Inside a robot's arm tubes, the wiring passes through a hole in a thin spring-steel bracket. Design the piece that protects the wires from the hole's edge and anchors them there.

Taking the hole's centre on the bracket's joint-side face as datum: the sheet is 0.76 mm thick and the hole 15 mm across. Two round notches of 1.1 mm radius are centred on its edge, opposite each other. The flat land round the hole is 22 mm across. On the joint side there are 10 mm to the end of the tube.

The harness and its plugs need a 12 mm free passage. A cable tie must hold the harness about 5 mm above the bracket. The joint beyond twists the wires, so the piece mustn't turn. It goes in by hand from the joint side, without tools. The place is dry and enclosed. We use 4,000 a year.

PA6 is tough enough to snap in and smooth against wire insulation, and moulding gives bore, catches and anchor in one shot.

The bore is 12.6 mm, which leaves a 1.2 mm wall in the 15 mm hole. An 18 mm flange rests on the bracket. Two hooks, 3.6 mm wide, stand out 0.35 mm behind the sheet. That makes 15.7 mm across the hooks, which must pass a 15 mm hole. A closed ring, itself 15 mm across, would have no room in the hole to turn oval, and wouldn't snap in by hand. So a 2 mm slit goes through ring and flange opposite the finger. At the hooks the ring closes by the missing 0.7 mm; at the slit, over twice as far from the finger, by about 1.6 mm. The tie keeps the wires on the side away from the slit. The hooks' catches lie 0.81 mm below the flange, so the 0.76 mm sheet fits with 0.05 mm of play.

The flange is cut away above each hook. The mould reaches the catches through these windows and needs no slides.

A lug of 1 mm radius enters the notch opposite the slit and stops the bush turning; the other notch stays empty. A finger 4.6 mm wide and 1.8 mm thick rises to 9 mm, giving the tie its hold and staying inside the tube's end.

The model, in CadQuery:

```python
"""Tube bush."""

import cadquery as cq

BUSH_D = 15
BUSH_BORE = 12.6
BUSH_FLANGE_D = 18
BUSH_FINGER = 9
BUSH_HOOK = (3.6, 0.35)
BUSH_LUG_R = 1
BUSH_SLIT = 2
BRACKET_T = 0.76


def ring(points):
    """A profile in XZ, turned about Z."""
    return cq.Workplane("XZ").polyline(points).close().revolve(360, (0, 0, 0), (0, 1, 0))


def hook_windows(height):
    return (
        cq.Workplane("XY")
        .rect(BUSH_HOOK[0] + 0.6, BUSH_FLANGE_D + 2)
        .extrude(height)
        .cut(cq.Workplane("XY").circle(BUSH_D / 2).extrude(height))
    )


panel = BRACKET_T

bore, seat, catch, foot = BUSH_BORE / 2, BUSH_D / 2, -panel - 0.05, -panel - 1

hooks = ring(
    [(bore, foot), (seat - 0.15, foot), (seat + BUSH_HOOK[1], catch), (bore, catch)]
).intersect(cq.Workplane("XY").box(BUSH_HOOK[0], BUSH_FLANGE_D, 10))

lug = cq.Workplane("XY").center(-seat, 0).circle(BUSH_LUG_R).extrude(-(panel + 0.5))

finger = (
    cq.Workplane("XY", origin=(-bore - 1.3, 0, 1.3))
    .placeSketch(cq.Sketch().rect(1.8, 4.6).vertices().fillet(0.6))
    .extrude(BUSH_FINGER - 1.3, taper=1)
)

# the slit lets the ring close while the hooks pass the hole
slit = cq.Workplane("XY").box(BUSH_FLANGE_D, BUSH_SLIT, 10, centered=(False, True, True))

result = (
    ring(
        [
            (bore, foot),
            (seat - 0.3, foot),
            (seat, foot + 0.3),
            (seat, 0),
            (BUSH_FLANGE_D / 2, 0),
            (BUSH_FLANGE_D / 2, 1.3),
            (bore + 0.3, 1.3),
            (bore, 1.3 - 0.3),
        ]
    )
    .cut(hook_windows(2))
    .union(hooks)
    .union(lug)
    .union(finger)
    .cut(slit)
)
```
